- Reduction gear for a robot joint, running greased at 586 rpm on a fixed 2 mm pin.
- Zero: the pin's axis at the joint's front face, z inward, mm.
- Both mates share an axis 10.2 away. A 13-tooth pinion, module 0.3, shift +0.5, drives at z 10.4–12.7. A 40-tooth wheel, module 0.4, shift -0.4, is driven at z 3.9–6.2. Pressure angle 20 degrees.
- The pin is held in front up to z 3.6. Behind, it stands in a fixed post, 4.4 across, whose end is at z 8.3. From z 10.9 the post widens to a 7.2 housing, offset 0.75 toward the mates' axis and cut away on that side.
- A wheel on the mates' axis starts at z 12.7, and a 6.9 pinion there ends at z 10.3.
- Stall loads: 20 N in, 67 N out.
- No bore under 3 mm can be ground. 10,000 a year.

The input mesh lies level with the fixed housing, where there is no bare pin to run on. So the gear becomes a cup: it runs on the pin in front of the post, and its 54-tooth rim reaches back round the housing.

The cup is 10.5 outside and 8.5 inside, which leaves about 0.25 at the housing's nearest corner. The rim is 1.5 wide and ends at z 12.2, 0.5 short of the next wheel. An 11-tooth pinion, 2.9 long, stands on the cup's closed end.

The bore runs through the pinion and a 1.5 web, 4.4 in all. The rim's middle overhangs it by 3.35 mm. I accept that because the rim carries only 20 N.

A cup with two sets of teeth would be slow to cut, so it is metal injection moulded in 16MnCr5 and case hardened for the 67 N on its pinion. The 2.03 bore is reamed before hardening, since it cannot be ground.

CAD program (FreeCAD, mm):

```python
"""Second gear. The wheel's rim lies on z = 0, and the pinion stands on top of the cup.

Here z = 0 is the rim's back face, at z 12.2 in the joint, and +Z points to the joint's front.
"""

import math
import FreeCAD as App
import Part
from FreeCAD import Vector

CORE_DRAFT = 0.5
ROOT_R = 0.4


class Gear:
    """An involute spur gear."""

    def __init__(self, module, teeth, shift=0, pressure_angle=20, thinning=0.05, clearance=0.4):
        self.module = module
        self.teeth = teeth
        self.shift = shift
        self.pressure_angle = pressure_angle
        self.thinning = thinning  # of the module
        self.clearance = clearance  # of the module, from its root to its mate's tip

    @property
    def pitch_d(self):
        return self.module * self.teeth

    @property
    def tip_d(self):
        return self.pitch_d + 2 * self.module * (1 + self.shift)

    @property
    def root_d(self):
        return self.tip_d - 2 * self.module * (2 + self.clearance)

    @property
    def backlash(self):
        return round(self.thinning * self.module, 3)


WHEEL_2 = Gear(0.3, 54, thinning=0.2)
PINION_2 = Gear(0.4, 11, 0.4)
SHORT_PIN_D = 2
PIN_PLAY = 0.03
BREAK = 0.1
WHEEL_2_W = 1.5
PINION_2_W = 2.9
CUP_D, CUP_BORE, CUP_WEB, CUP_H = 10.5, 8.5, 1.5, 4.1  # the rim reaches back round the fixed housing


def prism(face, start, end):
    """Extrudes a face from one depth to another."""
    return face.translated(Vector(0, 0, start)).extrude(Vector(0, 0, end - start))


def drafted(d, start, end, draft):
    """A round boss or core, narrowing by the draft."""
    h = end - start
    return Part.makeCone(d / 2, d / 2 - h * math.tan(math.radians(draft)), h, Vector(0, 0, start))


def pocket(d, start, end, draft):
    """A moulded room, with its floor rounded into its walls."""
    room = drafted(d, start, end, draft)
    return room.makeFillet(ROOT_R, edges_at(room, end))


def edges_at(part, z):
    return [e for e in part.Edges if abs(e.BoundBox.ZMin - z) + abs(e.BoundBox.ZMax - z) < 1e-3]


def flank(gear, tip_d, foot_d):
    """(radius, half the tooth's angle) at five places along an involute flank, from its foot to the tip."""
    pressure = math.radians(gear.pressure_angle)
    base = gear.pitch_d / 2 * math.cos(pressure)
    thickness = gear.module * (math.pi / 2 + 2 * gear.shift * math.tan(pressure)) - gear.backlash
    foot = max(base, foot_d / 2)
    radii = [foot + (tip_d / 2 - foot) * (k / 4) ** 1.5 for k in range(5)]
    involute = lambda angle: math.tan(angle) - angle
    return [(r, math.degrees(thickness / gear.pitch_d + involute(pressure) - involute(math.acos(min(base / r, 1))))) for r in radii]


def polar(r, angle):
    return Vector(r * math.cos(math.radians(angle)), r * math.sin(math.radians(angle)), 0)


def spline(points):
    curve = Part.BSplineCurve()
    curve.interpolate(points)
    return curve.toShape()


def teeth(gear, tip_d=None):
    """A gear's outline with round roots, and one tooth on +X."""
    tip_d, foot_r = tip_d or gear.tip_d, gear.root_d / 2 + (gear.clearance + 0.05) * gear.module
    side = flank(gear, tip_d, 2 * foot_r)
    foot, tip, step = side[0][1], side[-1][1], 360 / gear.teeth
    edges = []
    for middle in (k * step for k in range(gear.teeth)):
        rising = [polar(r, middle - angle) for r, angle in side]
        falling = [polar(r, middle + angle) for r, angle in reversed(side)]
        if side[0][0] > foot_r:
            edges.append(Part.LineSegment(polar(foot_r, middle - foot), rising[0]).toShape())
        edges.append(spline(rising))
        edges.append(Part.Arc(polar(tip_d / 2, middle - tip), polar(tip_d / 2, middle), polar(tip_d / 2, middle + tip)).toShape())
        edges.append(spline(falling))
        if side[0][0] > foot_r:
            edges.append(Part.LineSegment(falling[-1], polar(foot_r, middle + foot)).toShape())
        edges.append(Part.Arc(polar(foot_r, middle + foot), polar(gear.root_d / 2, middle + step / 2), polar(foot_r, middle + step - foot)).toShape())
    return Part.Face(Part.Wire(edges))


def pinion(form, start, end):
    """Teeth from the cup's closed end to a free end with a broken edge."""
    r, edge = form.tip_d / 2, 2 * BREAK
    blank = Part.makeCylinder(r, end - edge - start, Vector(0, 0, start))
    blank = blank.fuse(Part.makeCone(r, r - edge, edge, Vector(0, 0, end - edge)))
    blank.rotate(Vector(0, 0, 0), Vector(0, 0, 1), 180 / form.teeth)  # its seam lies between two teeth
    return prism(teeth(form, form.tip_d + 0.02), start, end).common(blank)


def running_bore(pin_d, start, end, stock):
    d, mouth = pin_d + PIN_PLAY - stock, BREAK + stock / 2
    bore = Part.makeCylinder(d / 2, end - start - 2 * mouth, Vector(0, 0, start + mouth))
    return bore.multiFuse([
        Part.makeCone(d / 2 + mouth, d / 2, mouth, Vector(0, 0, start)),
        Part.makeCone(d / 2, d / 2 + mouth, mouth, Vector(0, 0, end - mouth)),
    ])


stock = 0

top = WHEEL_2_W + CUP_H
gear = prism(teeth(WHEEL_2), 0, WHEEL_2_W)
gear = gear.multiFuse([
    drafted(CUP_D, WHEEL_2_W, top, CORE_DRAFT),
    pinion(PINION_2, top, top + PINION_2_W),
]).removeSplitter()
gear = gear.cut(pocket(CUP_BORE, 0, top - CUP_WEB, CORE_DRAFT))
gear = gear.cut(running_bore(SHORT_PIN_D, top - CUP_WEB, top + PINION_2_W, stock))

result = gear
Part.show(result)
```
